A long drive tube in a robot's forearm must turn a hollow input shaft in the wrist and still slide endwise in it. Take that input shaft's end face as datum: it is 84 mm across, with a 52 mm bore whose last 4 mm are free in front of a ball bearing. In the face are six M6 threads, 12 mm deep, on a 72 mm circle. The drive tube, 40 mm outside, begins 86 mm behind the datum and has a 6 mm key, 50 mm long, that starts 3 mm from the tube's end and stands 1.5 mm proud. A 55 × 72 × 9 mm ball bearing supports the joint from 100 mm on, and behind it all runs in a 60 mm hole. Inside, another coupling of 34 mm turns separately, up to 83 mm back. Torque peaks at 88 N m, at about 1,700 rpm. 300 a year.

The sliding key sets the material. At 88 N m it presses with 88 / 0.02 = 4.4 kN on about 44 × 1.5 mm, or 67 MPa, and it moves under that load. Tempered 42CrMo4 resists the wear. The sleeve is turned from bar, ground, and broached for the key.

It is 152 mm long. At the front, a spigot of 51.96 mm fills the free 4 mm of the bore and so keeps the ball bearing in. A flange of 84 mm, 10 mm thick, takes six M6 screws.

The bore is 45 mm for the first 87 mm, which clears the inner coupling by 5.5 mm all round. Then it narrows to 40 mm to guide the drive tube, over 65 mm, so the whole key stays covered.

Outside, a 59 mm neck ends as the shoulder of the support bearing, whose seat is 55.015 mm for a press fit. Behind it the sleeve drops to 52 mm, 4 mm clear of the hole.

The model, in CadQuery:

```python
"""J5 coupling. z runs back from the wrist's tilt axis, J5; the datum, the end face of the input shaft (the quill), lies at z = 174."""

import cadquery as cq

FOREARM_L = 2100
SLIP = 0.04
CLEAR = {6: 6.6}
KEY_W, KEY_HUB = 6, 1.6  # DIN 6885-3, low for the hollow shafts
SEAT_GRIP = 0.015  # a pressed ring's grip (k5, M6), above 50 mm
B6205_D, B6205_W = 52, 15
B61811_BORE, B61811_W = 55, 9
SPIGOT_H = 6
BAND_X = 1764
WRIST_X = BAND_X + 56 - FOREARM_L
SHAFT_D, SHAFT_FRONT = 40, FOREARM_L - 260
COUPLING_GAP = 3
QUILL_END, QUILL_FLANGE, QUILL_BOLT_R, STUB_BEARING_Z, COUPLING_END = 174, 84, 36, 155, 322  # back from the J5 axis

STUB_BEARING_END = STUB_BEARING_Z + B6205_W
QUILL_BEARING_Z = -WRIST_X - SPIGOT_H
SLEEVE_END = FOREARM_L - SHAFT_FRONT - COUPLING_GAP
COUPLING_FACE = QUILL_END + 10
JOURNAL_END = QUILL_BEARING_Z + B61811_W + 2
EDGE = 0.5  # the chamfer on every outer corner

# radii of the steps, outside and inside
spigot_r = (B6205_D - SLIP) / 2
flange_r = QUILL_FLANGE / 2
body_r = 59 / 2
journal_r = (B61811_BORE + SEAT_GRIP) / 2
tail_r = 52 / 2
sleeve_r = 45 / 2
bore_r = SHAFT_D / 2

# The half section (r, z)
corners = [
    (spigot_r - EDGE, STUB_BEARING_END),
    (spigot_r, STUB_BEARING_END + EDGE),
    (spigot_r, QUILL_END),
    (flange_r - EDGE, QUILL_END),
    (flange_r, QUILL_END + EDGE),
    (flange_r, COUPLING_FACE - EDGE),
    (flange_r - EDGE, COUPLING_FACE),
    (body_r, COUPLING_FACE),
    (body_r, QUILL_BEARING_Z - EDGE),
    (body_r - EDGE, QUILL_BEARING_Z),
    (journal_r, QUILL_BEARING_Z),
    (journal_r, JOURNAL_END - EDGE),
    (journal_r - EDGE, JOURNAL_END),
    (tail_r, JOURNAL_END),
    (tail_r, COUPLING_END - EDGE),
    (tail_r - EDGE, COUPLING_END),
    (bore_r + EDGE, COUPLING_END),
    (bore_r, COUPLING_END - EDGE),
    (bore_r, SLEEVE_END + EDGE),
    (bore_r + EDGE, SLEEVE_END),
    (sleeve_r, SLEEVE_END),
    (sleeve_r, STUB_BEARING_END + EDGE),
    (sleeve_r + EDGE, STUB_BEARING_END),
]
coupling = cq.Workplane("XZ").polyline(corners).close().revolve(360, (0, 0, 0), (0, 1, 0))

quill_screws = (
    cq.Workplane("XY", origin=(0, 0, QUILL_END))
    .polarArray(QUILL_BOLT_R, 30, 360, 6)
    .circle(CLEAR[6] / 2)
    .extrude(COUPLING_FACE - QUILL_END)
)

keyway = cq.Workplane("XY", origin=(0, 0, STUB_BEARING_END)).box(
    bore_r + KEY_HUB, KEY_W, COUPLING_END - STUB_BEARING_END, centered=(False, True, False)
)

result = coupling.cut(quill_screws).cut(keyway)
```
